- A gripper's piston floats on its rod between two of these, so the jaws' swing is cushioned when the piston hits its end stop.
- Each lies between the piston's flat web and a flat steel disc 26 mm in diameter. When assembled, these faces are 3.5 mm apart.
- Inside it runs a rod stem of 11.92 mm; outside it is a round pocket of 29 mm.
- It must be under slight squeeze at rest, so the piston never rattles.
- Load: up to 2.3 kN at 8 bar, and about 2 J at a hard stop, shared with its partner.
- Greased air, 5 to 90 °C.
- Yearly need: 1,200.

Rest squeeze and load both point to a solid elastic ring rather than a spring washer, which would add little damping. I choose polyurethane of 92 Shore A for its strength in compression and its resistance to grease.

The free height is 4 mm, so the 3.5 mm gap squeezes it by 0.5 mm, or 12.5%. The outside is 26 mm, matching the disc. With a bore of 12.4 mm that gives about 406 mm², and 2,300 N / 406 mm² = 5.7 MPa.

Rubber-like material has to go somewhere when it is pressed. The pocket leaves 1.5 mm all round for the bulge, and the bore clears the stem by 0.24 mm a side.

It is moulded, with 1 degree of draft on both walls and the parting at the wide face. That keeps flash off the walls, and either face can go up. How far it yields at a hard stop has to be tested.

The part in FreeCAD (millimetres):

```python
"""Damper ring."""

from math import radians, tan

import FreeCAD as App
import Part
from FreeCAD import Vector

DAMPER_D = 26
DAMPER_BORE = 12.4
DAMPER_FREE = 4
DAMPER_DRAFT = 1

# Drawn at its free height, though it is squeezed to 3.5 mm when assembled
taper = DAMPER_FREE * tan(radians(DAMPER_DRAFT))
body = Part.makeCone(DAMPER_D / 2, DAMPER_D / 2 - taper, DAMPER_FREE)
bore = Part.makeCone(DAMPER_BORE / 2, DAMPER_BORE / 2 + taper, DAMPER_FREE)

result = body.cut(bore)
Part.show(result)
```
